- Carries the eyepiece of a small finder telescope and is pulled in and out by hand to focus. It must draw at least 35 mm and not come out.
- Datum: its rear end, towards the eye. An eyecup with an 18 x 0.5 mm thread screws over the first 4 mm.
- A lens cell 14.8 mm across reaches 25.3 mm into the tube from the datum. Its 17.2 mm flange rests on the tube's end.
- The tube slides through a fixed collar of 18.1 mm bore, 8.5 mm long, which holds a felt ring of 17.7 mm bore. Pushed home, the eyecup touches the collar's rear face.
- Ahead of the collar lies the finder's body, 23 mm inside.
- Light passes down the middle, and its walls must not shine.
- Used indoors; 500 a year.

The tube needs a stop at its inner end that is larger than the 18.1 mm collar. I turn tube and lip in one piece from C360, which saves a soldered joint on a sliding part.

The body is 18 mm outside, so the felt grips it by 0.3 mm and holds the focus. The bore is 15 mm, an easy fit for the lens cell, and leaves a 1.5 mm wall that can take the 0.5 mm thread.

The length adds up from the eye end: 4 mm in the eyecup, 8.5 mm through the collar, 38 mm of draw and a 6 mm lip, together 56.5 mm.

The lip is 22.7 mm across in the 23 mm body. The 0.3 mm of play lets it slide in tube as drawn, at the cost of a little side shake.

The bore is painted matt black. The outside is polished and lacquered, and both ends are eased by 0.3 mm.

CAD program (OpenSCAD, mm):

```openscad
// Finder drawtube.

$fn = 96;

EASE = 0.3;
FRICTION_BEAD = 2.5;
FRICTION_SPIGOT = 6;
DRAW_D = 18;
DRAW_BORE = 15;
DRAW_THREAD = 5;
STROKE = 38;
FIELD_FLANGE = 1;
FINDER_LIP_D = 22.7;
FINDER_LIP_L = 6;
FINDER_DRAW_L = DRAW_THREAD - FIELD_FLANGE + FRICTION_BEAD + FRICTION_SPIGOT + STROKE + FINDER_LIP_L;

module tube() {
    rotate_extrude()
        polygon([
            [DRAW_BORE / 2, 0],
            [DRAW_D / 2 - EASE, 0],
            [DRAW_D / 2, EASE],
            [DRAW_D / 2, FINDER_DRAW_L - FINDER_LIP_L],
            [FINDER_LIP_D / 2, FINDER_DRAW_L - FINDER_LIP_L],
            [FINDER_LIP_D / 2, FINDER_DRAW_L - EASE],
            [FINDER_LIP_D / 2 - EASE, FINDER_DRAW_L],
            [DRAW_BORE / 2, FINDER_DRAW_L]
        ]);
}

tube();
```
